A levelling head hangs from two lifting rods and tilts sideways on a pin at each. Sizes are from the pin's middle, along its axis.

- The rod's eye fills −31 to 31, with a 20 bore and a 6 mm cross hole at the middle for a spring pin. The pin stays still in it.
- Bronze bearings of 20 bore lie at 31.5 to 43.5 on both sides and swing 8° each way on the pin.
- If the head strikes an obstacle, each bearing presses with 2.7 kN across the pin.
- The joint works just above fresh concrete. Slurry has to be driven out of the bearings, from outside and without dismantling.
- The pin must draw out lengthwise.

Make 120 a year.

Grit decides this pin more than strength does. Bending at the eye's face is 2,700 N × 6.5 mm = 17.6 N m, only 22 MPa on 20 mm. So it is C45, turned, induction hardened, ground and hard chromed. It is ground to 19.94 mm, and 0.015 of chrome on each side leaves 0.03 of clearance in the bearings.

The pin is plain and 98 mm long, so it draws out either way. A 6 mm hole through its middle takes the spring pin, which stops it turning and walking.

That hole would cut a grease way running from end to end, so each end has its own: an M6 thread for a nipple, drilled on to a 4 mm cross port 12 mm from the end. The port lies 37 mm from the middle, under the bearing, and fresh grease pushes the slurry outward. The ends stand 5.5 mm clear of the bearings, so a grease gun reaches the nipples.

The model, in CadQuery:

```python
"""Roll pin. z runs along it from its lower end, so the middle that the brief measures from lies at z = 49."""

import math
import cadquery as cq


def tan(angle):
    return math.tan(math.radians(angle))


PITCH = {3: 0.5, 4: 0.7, 5: 0.8, 6: 1, 8: 1.25, 10: 1.5, 12: 1.75, 16: 2}  # ISO 261 coarse
EDGE = 0.5  # chamfer on turned corners
CHROME = 0.015  # hard chrome on each side of a journal
PIN_RUN = 0.03 + 2 * CHROME
LINK_PIN = 20
PIN_PLAY = 0.5
NIPPLE, NIPPLE_TAP = (6, 5.5, 7, 3), 9  # DIN 71412 A: thread, its length, hexagon, its height
GREASE_PORT = 4
GREASE_AT = 12
KEEPER = (6, 40, 1.2)  # ISO 8752 spring pin, which keeps a plain pin from turning and walking: diameter, length, wall
EYE_BLOCK = (40, 60, 62)
SHOE_BUSH_FLANGE = (32, 3)
SHOE_INSIDE = EYE_BLOCK[2] / 2 + PIN_PLAY + SHOE_BUSH_FLANGE[1]
ROLL_PIN_L = 2 * (SHOE_INSIDE + 2.5 + GREASE_AT)


def blind_tap(d, depth):
    """A blind thread that goes up from the origin, with the core drilled two pitches deeper."""
    pitch = PITCH[d]
    core, drilled = d - pitch, depth + 2 * pitch
    return (
        cq.Workplane("XZ")
        .polyline([
            (0, 0),
            (d / 2, 0),
            (d / 2, depth),
            (core / 2, depth),
            (core / 2, drilled),
            (0, drilled + core / 2 / tan(59)),
        ])
        .close()
        .revolve(360, (0, 0), (0, 1))
    )


def cross_holes(heights, d, across):
    """Holes along x, right through a round piece."""
    return (
        cq.Workplane("YZ")
        .pushPoints([(0, z) for z in heights])
        .circle(d / 2)
        .extrude(across / 2, both=True)
    )


length = ROLL_PIN_L
keeper = ROLL_PIN_L / 2
tap = blind_tap(NIPPLE[0], NIPPLE_TAP)

pin = (
    cq.Workplane("XY")
    .circle((LINK_PIN - PIN_RUN) / 2)
    .extrude(length)
    .edges("%CIRCLE")
    .chamfer(EDGE)
    .cut(cross_holes([keeper], KEEPER[0], LINK_PIN))
    .cut(tap)
    .cut(tap.mirror("XY", (0, 0, length / 2)))
    .cut(cross_holes([GREASE_AT, length - GREASE_AT], GREASE_PORT, LINK_PIN))
)

result = pin
```
